Together with a right half, this piece forms the short neck between a toy robot's body and its head. Datum is the lower pivot, at the seam between the halves; the upper pivot is 15.3 mm above. The right half brings both pivot pins. Their ribbed tips, for holes of 3.0 mm below and 2.6 mm above, begin 2.1 and 2.8 mm from the seam, are 2.4 mm long and must hold the halves together. Round each pivot turns a lug with a 2.8 mm end radius, 4.0 mm wide below and 5.4 mm above, centred on the seam. The head weighs under 0.2 N and may tip back about 45°, where it has to come to rest on the neck. Its underside passes 3.2 mm above the upper pivot and rises to 4.4 mm, 7.5 mm behind it. A child presses the halves together. Quantity: 200,000 yearly.

The loads are tiny, so grip and clearance shape this half. It is moulded in ABS, which suits the ribbed tips: they crush a little in plain holes of 3.0 and 2.6 mm.

Beside the lugs the inner face steps back to 2.1 mm from the seam below and 2.8 mm above, which leaves 0.1 mm on each lug. Round clearances of 3.1 mm radius let the lug ends turn. Between the pivots the half reaches the seam and meets its partner.

Round bosses of 5.6 mm carry the holes, with at least 1.2 mm of wall beyond the lead-ins. The lower one stands out to 9.5 mm from the seam, the upper to 6.3 mm. Behind the upper pivot a shoulder gives the head something solid to lean on at the end of its tilt, so the pin doesn't act as the stop. A mock ram runs down the back, and a shallow recess marks the outside.

A pocket 2.5 mm deep cores the middle from the seam. A solid middle is 4.0 mm thick under the recess and up to 5.0 mm beside it, where ABS should stay below about 3.5 mm, so it sinks and cools slowly. The pocket leaves 1.5 mm under the recess, 3.0 mm in front and 3.1 mm behind, through the mock ram. Its rim still meets the partner all round. At the front, where the halves stand apart beyond the rim, that land is 1.0 mm wide; a wider one would bring the wall there back to the limit.

The model, in FreeCAD:

```python
"""Left neck. It is built outward along +z and mirrored at the end: in the result the seam is z = 0, outward is -z, x runs forward and y up."""

import math
import FreeCAD as App
import Part
from FreeCAD import Vector

LEAD = 0.3  # lead-in chamfer
DRAFT = 1.0
DEEP_DRAFT = 0.6  # on the round bosses and the pivot pins; this half's holes are straight
WALL = 1.5
NECK_L = 15.3
EYE_R, NECK_W, NECK_BOSS_Y, NECK_EYE_Y, NECK_HOLE = 2.8, 5.0, 9.5, 6.3, 3.0
FOOT_LUG_Y, HEAD_LUG_Y = 2.0, 2.7  # half widths
NECK_SEAM = (3.0, 0.7)  # ahead of this line the halves stand apart, each by so much


def polygon(points, z):
    """A closed wire through (x, y) corners at height z."""
    corners = [Vector(x, y, z) for x, y in points]
    return Part.makePolygon(corners + corners[:1])


def prism(points, z0, z1):
    """A straight block from z0 up to z1."""
    return Part.Face(polygon(points, z0)).extrude(Vector(0, 0, z1 - z0))


def inset(points, d):
    """The corners of a convex counterclockwise polygon whose sides move in by d."""
    moved = []
    for i, (x, y) in enumerate(points):
        x0, y0 = points[i - 1]
        x1, y1 = points[(i + 1) % len(points)]
        n0 = Vector(y0 - y, x - x0, 0).normalize()
        n1 = Vector(y - y1, x1 - x, 0).normalize()
        k = d / (1 + n0.dot(n1))
        moved.append((x + k * (n0.x + n1.x), y + k * (n0.y + n1.y)))
    return moved


def tapered(points, z0, z1, angle):
    """A drafted block that narrows from its root z0 to z1."""
    tip = inset(points, abs(z1 - z0) * math.tan(math.radians(angle)))
    return Part.makeLoft([polygon(points, z0), polygon(tip, z1)], True, True)


def bore(at, d, z0, z1, lead0=LEAD, lead1=LEAD):
    """A hole from z0 up to z1, with a lead-in at either mouth."""
    r = d / 2
    low = Part.makeCone(r + lead0, r, lead0, at + Vector(0, 0, z0))
    shank = Part.makeCylinder(r, z1 - z0 - lead0 - lead1, at + Vector(0, 0, z0 + lead0))
    high = Part.makeCone(r, r + lead1, lead1, at + Vector(0, 0, z1 - lead1))
    return low.fuse([shank, high])


def post(at, d, z0, z1):
    """A drafted round boss, d across at its root z0."""
    tip = d / 2 - (z1 - z0) * math.tan(math.radians(DEEP_DRAFT))
    return Part.makeCone(d / 2, tip, z1 - z0, at + Vector(0, 0, z0))


def neck_half():
    """The lower pivot is the origin, y runs up the neck, z outward from the seam."""
    split, low, high = HEAD_LUG_Y + 0.1, Vector(0, 0, 0), Vector(0, NECK_L, 0)
    foot = FOOT_LUG_Y + 0.1
    outline = [(-2.4, 1.2), (2.4, 1.2), (5.0, 5.5), (5.0, 8.5), (3.6, 12.2), (2.2, 13.0), (-2.4, 13.0), (-3.4, 12.0), (-3.4, 3.0)]

    cheek_plate = prism(outline, split, NECK_W)
    cheek_plate = cheek_plate.makeChamfer(0.5, [e for e in cheek_plate.Edges if e.CenterOfMass.z > NECK_W - 0.01])

    middle = prism(outline, foot, split)
    middle = middle.fuse(Part.makeCylinder(EYE_R, split - foot, low + Vector(0, 0, foot)))
    middle = middle.cut(Part.makeCylinder(EYE_R + 0.3, split - foot, high + Vector(0, 0, foot)))

    inner = tapered(outline, foot, 0, DRAFT)
    clearance = EYE_R + 0.3
    for at in (high, low):
        inner = inner.cut(Part.makeCone(clearance + foot * math.tan(math.radians(DRAFT)), clearance, foot, at))

    half = cheek_plate.fuse([middle, inner]).removeSplitter()
    half = half.cut(Part.makeBox(NECK_W, NECK_L, NECK_SEAM[1], Vector(NECK_SEAM[0], 0, 0)))

    # the shoulder that the head leans back on
    shoulder = prism([(0, 11.0), (-3.4, 11.0), (-5.0, 13.5), (-5.0, NECK_L), (-3.4, NECK_L + 1.25), (0, NECK_L + 1.25)], split, NECK_W - 0.5)
    half = half.fuse(shoulder).removeSplitter()

    # a mock ram down the back
    ram = prism([(-3.0, 3.5), (-5.0, 4.2), (-5.0, 9.8), (-4.4, 10.2), (-4.4, 13.5), (-5.0, 14.0), (-5.0, NECK_L - 0.3), (-4.3, NECK_L - 0.3), (-3.0, 13.0)], 0, split)
    half = half.fuse(ram).removeSplitter()

    # the right half carries both pivot pins, whose ribbed tips hold the left half
    for at, cheek, outside, hole in ((low, foot, NECK_BOSS_Y, NECK_HOLE), (high, split, NECK_EYE_Y, NECK_HOLE - 0.4)):
        half = half.fuse(post(at, 2 * EYE_R, split, outside)).removeSplitter()
        half = half.cut(bore(at, hole, cheek, outside, lead0=0.2))

    recess = [(-1.8, 4.2), (1.6, 4.2), (3.2, 6.4), (3.2, 8.2), (2.0, 11.2), (-1.8, 11.2)]
    half = half.cut(tapered(recess, NECK_W, NECK_W - 1.0, 20))

    # cored from the seam, down to a wall under the recess; a land of 1.0 stays behind the front gap
    core = [(-1.9, 4.7), (NECK_SEAM[0] - 1.0, 4.7), (NECK_SEAM[0] - 1.0, 10.6), (-1.9, 10.6)]
    half = half.cut(tapered(core, 0, NECK_W - 1.0 - WALL, DRAFT))
    return half.removeSplitter()


result = neck_half().mirror(Vector(0, 0, 0), Vector(0, 0, 1))
Part.show(result)
```
